Design the lid of a pump head that also carries the user's controls: a gauge and a regulator for vacuum, and the same for pressure. Datum: centre of the lid's underside, x toward the user.

1. It drops into a 99.8 mm recess on a flat gasket, 1.5 mm thick, which must end up 1.2 mm thick however hard the screws are driven.
2. M4 countersunk screws at (−3, 0) and (±30.5, ±30.5). The gasket has 6.8 mm openings there.
3. Air arrives through 6 mm holes at (0, 39.5) and (0, −39.5). The two sides stay separate.
4. Gauges: 49 mm across, 1/4 NPT back entry, read by a user who looks down from the front.
5. Regulators: 1/8 NPT, 17 mm knobs turned from above, clear of the gauges.
6. Pressure side 4.4 bar, about 1,500 N on that half; 80 °C.
7. 10,000 a year.

Each side needs one air space that feeds two slanted threads. I give the lid two hollow towers, 36.5 × 23 mm at the foot and centred at y ±33.5, each over its own air hole. They are die-cast in A380 with walls of about 3 mm, cored from below, so no cross-drilling is needed.

The towers stand 67 mm apart, which leaves 18 mm between the 49 mm gauges. The gauge face of each tower tilts 49° toward the user. The regulator face leans 9° the other way, to keep the knob off the gauge. The metal under them is 9 mm and 6.5 mm thick to hold the pipe threads.

The plate is 4 mm thick. Five stops, 6.4 mm in diameter and 1.2 mm high, surround the screws and meet the head metal to metal, so the screws cannot overcrush the gasket. The middle screw is off centre, and the lid fits only one way round.

The model, in CadQuery:

```python
"""Cover."""

from math import radians, tan
import cadquery as cq

M4 = (4, 0.7, 3.3)
NPT_4 = (13.25, 1.411, 11.4)  # 1/4 NPT, ASME B1.20.1, at the small end; the pipe threads are drawn without their taper
NPT_8 = (10.24, 0.941, 9)
CLEAR = {M4: 4.5}
GAUGE_TAP = (NPT_4, 12.5)
STOCK = 0.5
GASKET_SET = 1.2
COVER_R = 49.6
COVER_T = 4
COVER_BOLT = 30.5
COVER_SCREWS = [(-3, 0)] + [(x, y) for x in (-COVER_BOLT, COVER_BOLT) for y in (-COVER_BOLT, COVER_BOLT)]  # one is off centre, so that cover and gasket fit one way only
STOP_D = 6.4
COVER_SINK = 9.4
TOWER, TOWER_Y, TOWER_WALL, TOWER_TOP, GAUGE_ROOF, TOWER_TAP = (36.5, 23), 33.5, 3.2, 6.5, 9, (NPT_8, 9.5)
REGULATOR_AT, REGULATOR_LEAN, GAUGE_AT, GAUGE_LEAN = (-9.2, 27.3), -9, (10.3, 20.8), 49


def slope(degrees):
    return tan(radians(degrees))


def turned(*points):
    """The solid that an outline of (radius, z) sweeps round z."""
    return cq.Workplane("XZ").polyline(points).close().revolve(360, (0, 0, 0), (0, 1, 0))


def drill_depth(thread, depth):
    return round(depth + 1.6 * thread[1], 1)


def tapped(thread, depth, point):
    """A tapped hole below z = 0, with the drill's run-on and point; here it opens into the room in the tower."""
    r, core, deep = thread[0] / 2, thread[2] / 2, drill_depth(thread, depth)
    return turned((0, 1), (r, 1), (r, -depth), (core, -depth), (core, -deep), (0, -deep - core / slope(point / 2)))


def tower(depth, radius):
    """The body that carries a regulator and a gauge (depth 0), or the room in it (depth 1)."""
    wall = depth * TOWER_WALL
    body = (
        cq.Workplane("XY", origin=(0, 0, -STOCK))
        .rect(TOWER[0] - 2 * wall, TOWER[1] - 2 * wall)
        .extrude(35, taper=2 if wall else 1.2)
    )
    for place, roof in ((REGULATOR_SEAT, TOWER_TOP), (GAUGE_SEAT, GAUGE_ROOF)):
        top = cq.Workplane(cq.Plane(place)).workplane(offset=-depth * roof)
        body = body.copyWorkplane(top).split(keepBottom=True)
    return body.edges("not <Z").fillet(radius)


REGULATOR_SEAT = cq.Location((REGULATOR_AT[0], 0, REGULATOR_AT[1]), (0, REGULATOR_LEAN, 0))
GAUGE_SEAT = cq.Location((GAUGE_AT[0], 0, GAUGE_AT[1]), (0, GAUGE_LEAN, 0))

cover = turned(
    (0, -STOCK),
    (COVER_R, -STOCK),
    (COVER_R - (COVER_T + STOCK) * slope(3), COVER_T),
    (0, COVER_T),
).edges(">Z").fillet(0.5)

body = tower(0, 1.8)
for y in (-TOWER_Y, TOWER_Y):
    cover = cover.union(body.translate((0, y, 0)))
top = cover.faces("|Z").faces(">Z").val()
cover = cover.newObject([e for wire in top.innerWires() for e in wire.Edges()]).fillet(0.8)

room = tower(1, 1)
for y in (-TOWER_Y, TOWER_Y):
    cover = cover.cut(room.translate((0, y, 0)))

cover = cover.copyWorkplane(cq.Workplane("XY")).split(keepTop=True)
cover = cover.union(cq.Workplane("XY").pushPoints(COVER_SCREWS).circle(STOP_D / 2).extrude(-GASKET_SET))
cover = (
    cover.copyWorkplane(cq.Workplane("XY", origin=(0, 0, COVER_T)))
    .pushPoints(COVER_SCREWS)
    .cskHole(CLEAR[M4], COVER_SINK, 90)
)

for place, tap in ((REGULATOR_SEAT, TOWER_TAP), (GAUGE_SEAT, GAUGE_TAP)):
    hole = cq.Workplane(obj=tapped(*tap, 118).val().moved(place))
    for y in (-TOWER_Y, TOWER_Y):
        cover = cover.cut(hole.translate((0, y, 0)))

result = cover
```
